- A glowing arc over the right hip of a humanoid robot, lit by one 3 mm LED.
- Datum: hip centre; x outward to the robot's right, y rearward, z up. Radii are about the x axis.
- Hip plate cover: 1.8 mm thick, with a round upper edge at a radius of 76.85 mm and a ledge in front at z = 7.85. The light is bonded to it.
- Thigh shell: 2.5 mm thick. It overlaps the front of the arc, with a 0.15 mm glue line between.
- LED: 3 mm body, 3.8 mm collar, 5.15 mm high; it points outward at y = −30, z = 73.5 and is fitted from inside.
- The arc should read from the front and the side, and end squarely at z = 60 behind.
- The LED itself shouldn't show as a bright dot.
- No load. 20 a year.

One LED has to light a long arc, so the piece must both guide and scatter light. Printed translucent resin does that, and follows the curved thigh without tooling.

The band lies between radii of 77 and 82 mm, which leaves a glue line to the hip plate cover. It starts at z = 8 on the ledge in front, passes over the hip, and ends at z = 60 behind: about 125° of arc. Its face follows the thigh's skin 2.65 mm down, so that the shell can lie over its front end.

It is up to 5 mm deep, where the cover beside it is only 1.8. Both thin toward the top of the thigh: at the LED the band is a little under 4, and the cover about 1.4. The extra depth carries light along the arc and gives the LED a socket. That socket is 3.1 mm wide, which leaves about 0.8 mm of the band below it and 1.1 above, and it stops 1.7 mm short of the face along the LED's axis. The face slopes there, so only about 0.5 mm is left at the socket's upper edge. That is too little to hide an LED that points straight out: bare, it would show as a bright dot. So a 3 mm disc of aluminium tape is stuck to the socket's floor before the LED is glued in. It is as wide as the LED's body, so it blocks the direct beam and throws the light sideways into the band. The LED's tip stays 0.15 mm short of the floor, which leaves room for tape up to 0.1 mm thick. Right over the disc the arc will look a little darker than beside it. The far ends will be dimmer than the middle.

The model, in build123d:

```python
"""Right hip light. It is drawn as the left one, with outward at +x, and mirrored at the end, so outward is -x in the result; the origin, y and z are the brief's."""

import math
from collections import namedtuple
from functools import cache
from build123d import *

WALL = 2.5  # printed covers
BOND = 0.15
HEAD_ROWS = [(1498, -30, 30, -70, 34, 2.6), (1525, -46, 46, -78, 56, 2.3), (1555, -61, 61, -82, 84, 2.2), (1590, -71, 71, -84, 108, 2.2),
             (1625, -76, 76, -84, 119, 2.2), (1652, -76, 76, -81, 119, 2.2)]
TORSO_ROWS = [(1022, -118, 118, -136, 104, 2.3), (1070, -118, 118, -136, 106, 2.3), (1110, -118, 118, -135, 108, 2.25), (1150, -122, 122, -134, 108, 2.2),
              (1190, -137, 137, -134, 110, 2.2), (1240, -160, 160, -137, 118, 2.2), (1290, -174, 174, -143, 127, 2.3), (1335, -175, 175, -130, 131, 2.5),
              (1380, -172, 172, -104, 130, 2.7), (1420, -162, 162, -72, 122, 2.8), (1452, -140, 140, -50, 110, 2.8)]
PELVIS_ROWS = [(904, -70, 70, -91, 72, 2.2), (922, -74, 74, -101, 84, 2.2), (945, -84, 84, -111, 95, 2.1), (985, -104, 104, -119, 103, 2.1),
               (1025, -120, 120, -121, 106, 2.05), (1060, -125, 125, -123, 109, 2), (1090, -124, 124, -123, 109, 2)]
THIGH_ROWS = [(-418, -45, 44, -54, 18, 2.8), (-370, -53, 46, -56, 21, 2.9), (-320, -61, 46, -72, 31, 2.8), (-275, -70, 51, -84, 48, 2.5), (-230, -80, 57, -92, 58, 2.4),
              (-185, -87, 62, -95, 66, 2.3), (-140, -88, 66, -93, 73, 2.3), (-95, -86, 67, -89, 77, 2.3), (-50, -82, 65, -85, 77, 2.3), (0, -74, 61, -83, 78, 2.4),
              (40, -62, 52, -76, 73, 2.4), (84, -52, 29, -52, 52, 2.3)]
SHIN_ROWS = [(-420, -34, 32, -35, 50, 2.5), (-365, -34, 32, -35, 53, 2.6), (-320, -35, 35, -36, 57, 2.6), (-280, -38, 37, -39, 60, 2.6), (-240, -41, 42, -42, 62, 2.6),
             (-200, -48, 48, -46, 64, 2.7), (-160, -55, 55, -49, 67, 2.7), (-120, -58, 60, -51, 70, 2.6), (-85, -58, 60, -52, 65, 2.6), (-50, -55, 53, -54, 40, 2.6),
             (-12, -48, 46, -56, 14, 2.6)]
ARM_ROWS = [(-283, -38, 38, 0, 44, 2.8), (-250, -41, 36, -8, 48, 2.9), (-215, -44, 36, -23, 52, 2.8), (-180, -48, 38, -37, 52, 2.5), (-158, -48, 39, -40, 47, 2.4),
            (-138, -47, 38, -40, 39, 2.25), (-119, -45, 38, -39, 38, 2.25)]
FOREARM_ROWS = [(-257, -26, 26, -26, 26, 2), (-224, -26, 29, -26, 27, 2.1), (-190, -26, 32, -26, 28, 2.2), (-160, -27, 36, -27, 30, 2.2), (-130, -31, 42, -29, 34, 2.3),
                (-100, -40, 46, -33, 38, 2.4), (-70, -46, 50, -31, 44, 2.6), (-40, -49, 49, -19, 47, 2.8), (-10, -46, 46, -5, 48, 2.8), (16, -43, 44, 4, 46, 2.8)]
PALM_ROWS = [(-66, -10, 17, -39, 39, 4), (-50, -14, 19, -40, 40, 3.6), (-28, -19, 21, -39, 37, 3.4), (-6, -21, 21, -35, 25, 3.4), (8, -21, 21, -28, 19, 3.4), (17, -20, 20, -14, 11, 3.4)]
C = "corner"  # marks a corner in an outline; the other points lie on flowing curves
EYE = [(31, 1608, C), (42, 1618), (58, 1626, C), (58, 1616, C), (42, 1603, C)]
EAR_LIGHT = [(20, 1606), (27, 1591), (36, 1608), (28, 1628)]  # side
CHEST_LIGHT = [(123, 1387, C), (137, 1393, C), (146, 1372, C), (131, 1352, C), (124, 1358, C)]
CORE_LIGHT = [(0, 1351), (12, 1351, C), (17, 1360, C), (0, 1362)]
CORE_LAMP = [(0, 1325), (9, 1325, C), (13, 1340, C), (0, 1340)]
PELVIS_LIGHT = [(64, 1007, C), (26, 985, C), (26, 954, C), (33, 954, C), (34, 980, C), (65, 998, C)]
THIGH_LIGHT = [(-38, -208, C), (-29, -232), (-29, -262, C), (-37, -236)]  # side
SHIN_LIGHT = [(-30, -144, C), (-22, -166), (-24, -196, C), (-32, -170)]  # side
ARM_LIGHT = [(7, -130, C), (16, -150), (21, -188), (20, -222, C), (11, -192), (6, -160)]
ARM_INNER_LIGHT = [(-26, -140, C), (-17, -170), (-10, -208, C), (-23, -178)]  # side
FOREARM_LIGHT = [(-8, -54, C), (-10, -80), (-18, -110, C), (-18, -80)]  # side
FOREARM_STRIP = [(-5, -154, C), (-1, -172), (-5, -232, C), (-9, -172)]  # side
HAND_LIGHT = [(-14, 8, C), (-12.5, -12), (-17, -28, C), (-19.3, -12)]  # side
Size = namedtuple("Size", "name d length ring pilot case_circle case_m out_d out_circle out_m count spigot bore disc_d disc dowel groove")
MEDIUM = Size("Medium", 66, 57, 6, 50, 58, 3, 38, 28, 4, 6, 14, 10, 46, 7, 3, 5)
CALF_SEAT = 18
Fixing = namedtuple("Fixing", "mid ties anchors")
HEAD_FIX = Fixing(4, [(-44, 1680), (44, 1680), (-48, 1594), (48, 1594)], [(-14, 1640, 40), (14, 1640, 40)])
TORSO_FIX = Fixing(14, [(s * x, z) for s in (-1, 1) for x, z in ((85, 1172), (128, 1270), (96, 1446))], [(s * x, z, 72) for s in (-1, 1) for x, z in ((48, 1170), (90, 1376))])
PELVIS_FIX = Fixing(-8, [(-52, 1010), (52, 1010), (0, 879.5)], [(-16, 984, 48), (16, 984, 48)])
THIGH_FIX = Fixing(-8, [(-14, -172), (44, -165), (-42, -300)], [(14, -170, 31), (14, -225, 31)])
SHIN_FIX = Fixing(2, [(-45, -100), (45, -100), (0, -250), (0, -325)], [(-32, -138, CALF_SEAT + MEDIUM.ring), (0, -288, 3)])
ARM_FIX = Fixing(14, [(-8, -152), (-12, -222)], [(21, -170, 32), (21, -215, 32)])
FOREARM_FIX = Fixing(9, [(-32, -48), (29, -132)], [(32.5, -56, 23), (32.5, -80, 23)])
FRONT, REAR, WHOLE = -1, 1, 0


def spread(rows, count):
    """Rows at even steps, on curves that pass through the given ones and never overshoot them."""
    steps = [math.hypot(b[0] - a[0], max(abs(v - u) for u, v in zip(a[1:5], b[1:5]))) for a, b in zip(rows, rows[1:])]
    rates = [[(v - u) / h for u, v in zip(a, b)] for a, b, h in zip(rows, rows[1:], steps)]
    slopes = [rates[0], *([2 * p * q / (p + q) if p * q > 0 else 0 for p, q in zip(a, b)] for a, b in zip(rates, rates[1:])), rates[-1]]
    out = []
    for i in range(count):
        s, k = i * sum(steps) / (count - 1), 0
        while k < len(steps) - 1 and s > steps[k]:
            s, k = s - steps[k], k + 1
        t, h = s / steps[k], steps[k]
        out.append([(1 + 2 * t) * (1 - t) ** 2 * a + t * (1 - t) ** 2 * h * p + t * t * (3 - 2 * t) * b + t * t * (t - 1) * h * q
                    for a, b, p, q in zip(rows[k], rows[k + 1], slopes[k], slopes[k + 1])])
    return out


class Form:
    """A smooth body through rows along z, parted at y = mid. below, above: height of a dome on that end. facets: the front is cut in five ridged faces."""

    def __init__(self, rows, mid, count, below=0, above=0, facets=False, at=Plane.XY):
        def dome(row, height):
            z, x0, x1, y0, y1, n = row
            x = (x0 + x1) / 2
            return [(z + height * math.sqrt(1 - f * f), x + (x0 - x) * f, x + (x1 - x) * f, mid + (y0 - mid) * f, mid + (y1 - mid) * f, n)
                    for f in (0.97, 0.9, 0.8, 0.65, 0.5, 0.3, 0.12)] if height else []

        self.rows = spread(dome(rows[0], -below)[::-1] + rows + dome(rows[-1], above), count)
        self.mid, self.facets, self.at, self.domed = mid, facets, at, (below, above)

    def point(self, row, turn, side):
        z, x0, x1, y0, y1, n = row
        c, s = math.cos(turn), math.sin(turn)
        r = (abs(c) ** n + abs(s) ** n) ** (-1 / n)
        return Vector((x0 + x1) / 2 + (x1 - x0) / 2 * r * c, self.mid + ((y0 if side == FRONT else y1) - self.mid) * r * s, z)

    def curves(self, i, depth, side, past):
        """Half of section i, depth under the skin, ending past the parting by so much."""
        last = len(self.rows) - 1
        row, before, after = self.rows[i], self.rows[max(i - 1, 0)], self.rows[min(i + 1, last)]
        ridged = self.facets and side == FRONT
        turns = [math.radians(a) for a in ((0, 20, 40, 57, 74, 90, 106, 123, 140, 160, 180) if ridged else range(0, 181, 18))]
        points = []
        for t in turns:
            round_it = self.point(row, t + 0.02, side) - self.point(row, t - 0.02, side) if 0 < t < 3.14 else Vector(0, side * math.cos(t), 0)
            normal = round_it.cross(self.point(after, t, side) - self.point(before, t, side)).normalized() * side
            points.append(self.point(row, t, side) - normal * depth)
        if i in (0, last):
            way = 1 if i else -1
            level = row[0] - way * depth if self.domed[i > 0] else row[0] + way * depth / 2
            points = [Vector(p.X, p.Y, level) for p in points]
        for k in (0, -1):
            points[k] = Vector(points[k].X, self.mid - side * past, points[k].Z)
        if ridged:
            for k in (3, 5, 7):
                points[k] = points[k] * 0.45 + (points[k - 1] + points[k + 1]) * 0.275
            return [Edge.make_spline(points[k:k + 3], parameters=[0, 1, 2]) for k in range(0, 10, 2)]
        ways = [Vector(0, side * way * (points[k] - points[j]).length, 0) for way, k, j in ((1, 0, 1), (-1, -1, -2))]
        return [Edge.make_spline(points, ways, parameters=list(range(11)), scale=False)]

    @cache
    def solid(self, depth=0, side=WHOLE):
        """The body, or one half of it, depth under the skin. Deeper ones run further past the open ends and the parting."""
        wires = []
        for i in range(len(self.rows)):
            if side:
                edges = self.curves(i, depth, side, depth / 5)
                edges.append(Edge.make_line(edges[-1] @ 1, edges[0] @ 0))
            else:
                edges = self.curves(i, depth, FRONT, 0) + self.curves(i, depth, REAR, 0)
            wires.append(self.at * Wire(edges))
        return Solid.make_loft(wires)


def both(half):
    """An outline that is symmetric about u = 0, from its one half."""
    return half + [(-p[0], *p[1:]) for p in half[::-1] if p[0]]


def block(x0, x1, y0, y1, z0, z1):
    return Solid.make_box(x1 - x0, y1 - y0, z1 - z0, Plane((x0, y0, z0)))


def rod(d, axis, start, end, u=0, v=0):
    """A cylinder along an axis, with its centre at (u, v): (y, z) along x, (x, z) along y, (x, y) along z."""
    origin = {"x": (start, u, v), "y": (u, start, v), "z": (u, v, start)}[axis]
    way = Vector(*(math.copysign(axis == a, end - start) for a in "xyz"))
    return Solid.make_cylinder(d / 2, abs(end - start), Plane(origin, z_dir=way))


def cut(*tools):
    add(list(tools), mode=Mode.SUBTRACT)


def keep(tool):
    add(tool, mode=Mode.INTERSECT)


HEAD_FORM = Form(HEAD_ROWS, HEAD_FIX.mid, 22, above=74)
TORSO_FORM = Form(TORSO_ROWS, TORSO_FIX.mid, 28, above=44)
PELVIS_FORM = Form(PELVIS_ROWS, PELVIS_FIX.mid, 20, below=32)
THIGH_FORM = Form(THIGH_ROWS, THIGH_FIX.mid, 18, facets=True)
SHIN_FORM = Form(SHIN_ROWS, SHIN_FIX.mid, 16, facets=True)
ARM_FORM = Form(ARM_ROWS, ARM_FIX.mid, 12)
FOREARM_FORM = Form(FOREARM_ROWS, FOREARM_FIX.mid, 13)
PALM_FORM = Form(PALM_ROWS, -2, 9)
FAR = 200  # beyond any cover


def layer(form, side, outer, inner, region):
    """What lies in a region between two depths under a body's skin; negative depths stand proud."""
    add(region)
    keep(form.solid(outer, side))
    cut(form.solid(inner, side))


Light = namedtuple("Light", "form side outline way level lamp")
LAMP_SEAT = 7
LIGHTS = {
    "eye": Light(HEAD_FORM, FRONT, EYE, 0, 0.3, (45, 1613)),
    "ear light": Light(HEAD_FORM, REAR, EAR_LIGHT, 1, -2, (28, 1608)),
    "chest light": Light(TORSO_FORM, FRONT, CHEST_LIGHT, 0, -4.7, (134, 1374)),
    "core light": Light(TORSO_FORM, FRONT, both(CORE_LIGHT), 0, -7.3, (0, 1356)),
    "core lamp": Light(TORSO_FORM, FRONT, both(CORE_LAMP), 0, -4.7, (0, 1333)),
    "pelvis light": Light(PELVIS_FORM, FRONT, PELVIS_LIGHT, 0, 0.3, (31, 982)),
    "outer shin light": Light(SHIN_FORM, FRONT, SHIN_LIGHT, 1, 0.3, (-27, -168)),
    "inner shin light": Light(SHIN_FORM, FRONT, SHIN_LIGHT, -1, 0.3, (-27, -168)),
    "outer arm light": Light(ARM_FORM, FRONT, ARM_LIGHT, 0, 0.3, (12, -160)),
    "inner arm light": Light(ARM_FORM, FRONT, ARM_INNER_LIGHT, -1, 0.3, (-20, -173)),
    "forearm light": Light(FOREARM_FORM, FRONT, FOREARM_LIGHT, -1, 0.3, (-14, -80)),
    "outer forearm light": Light(FOREARM_FORM, FRONT, FOREARM_STRIP, 1, 0.3, (-5, -170)),
    "hand light": Light(PALM_FORM, FRONT, HAND_LIGHT, 1, 0.3, (-16, -15)),
    "thigh light": Light(THIGH_FORM, FRONT, THIGH_LIGHT, 1, 0.3, (-33, -234)),
}
HIP_LIGHT = Light(THIGH_FORM, WHOLE, None, 1, WALL + BOND, (-30, 73.5))


@cache
def lamp_place(name):
    """Where a light's LED stands, pointing outward."""
    light = LIGHTS.get(name, HIP_LIGHT)
    u, v = light.lamp
    out = Vector(light.way, 0, 0) if light.way else Vector(0, -1, 0)
    start = Vector(0, u, v) if light.way else Vector(u, 0, v)
    skin = max((p for p, _ in light.form.solid(light.level, light.side).find_intersection_points(Axis(start, out))), key=out.dot)
    return Location(Plane(skin - out * LAMP_SEAT, z_dir=out))


def lamp_socket(name):
    cut(*[lamp_place(name) * rod(d, "z", -12, top) for d, top in ((3.1, 5.3), (4.2, 1))])


HIP_RING = (77, 82)  # radii of the hip light about the pitch axis


def hip_light_room(grow):
    with BuildPart() as ring:
        add(rod(2 * (HIP_RING[1] + grow), "x", -2 - grow, FAR))
        cut(rod(2 * (HIP_RING[0] - grow), "x", -FAR, FAR), block(-FAR, FAR, -FAR, FAR, -FAR, 8 - grow), block(-FAR, 16, 0, FAR, -FAR, FAR),
            block(-FAR, FAR, 0, FAR, -FAR, 60 - grow))  # square rear end
    return ring.part


@cache
def make_left_hip_light():
    with BuildPart() as light:
        layer(THIGH_FORM, WHOLE, HIP_LIGHT.level, HIP_LIGHT.level + 5, hip_light_room(0))
        lamp_socket("hip light")  # a disc of aluminium tape on its floor blocks the direct beam
    return light.part


piece = make_left_hip_light()

result = piece.mirror(Plane.YZ)
```
